This is the radiating front of a fixed wind-radar antenna at 5.3 GHz, one a year. It closes two trays of open waveguides that lie end to end, each 1,150 mm long and 333.5 mm wide. Each tray has eight guides, 40 mm wide on a 41.5 mm pitch and symmetrical about the centre line, and each guide is 1,120 mm long, centred in its tray. The wavelength in them is 80 mm. All guides must radiate in phase, square to the face. The part is bonded to the lands between the guides, 1.5 mm wide, with conductive adhesive. It should add little mass.

The waves need slots in the right places; the sheet itself carries almost nothing. I use 0.5 mm aluminium 5052-H32, 2,300 by 333.5 mm, in one piece over both trays, so that no seam crosses the front.

Slots half a wavelength apart would radiate in opposite phase if they lay in one row. I set them 40 mm apart and move them 4 mm to each side of the guide's centre line in turn, which reverses every second one and brings all into step. The last slot lies 20 mm, a quarter wave, from the guide's closed end. That gives 28 slots in a guide and 448 in all.

Each is 26 by 3 mm, a little under half the wavelength in free space. A laser cuts them from one program without a punch. The sheet is then deburred by hand, and the slots keep their square edges.

The part in build123d (millimetres):

```python
"""Middle face."""

from build123d import *

GUIDE_W = 40
GUIDE_WALL = 1.5
FACE_T = 0.5
GUIDE_PITCH = GUIDE_W + GUIDE_WALL
SLOT = (26, 3)
SLOT_PITCH = 40
SLOT_OFFSET = 4
MID_LENGTH = 2300
MID_GUIDES = 8


def slot_pairs(length):
    return int((length - 2 * GUIDE_WALL) / (2 * SLOT_PITCH))


length = MID_LENGTH / 2
guides = MID_GUIDES
trays = 2

with BuildPart() as part:
    with BuildSketch():
        Rectangle(trays * length, guides * GUIDE_PITCH + GUIDE_WALL)
        with GridLocations(length, 0, trays, 1), GridLocations(2 * SLOT_PITCH, GUIDE_PITCH, slot_pairs(length), guides):
            with Locations((SLOT_PITCH / 2, SLOT_OFFSET), (-SLOT_PITCH / 2, -SLOT_OFFSET)):
                Rectangle(*SLOT, mode=Mode.SUBTRACT)
    extrude(amount=FACE_T)

result = part.part
```
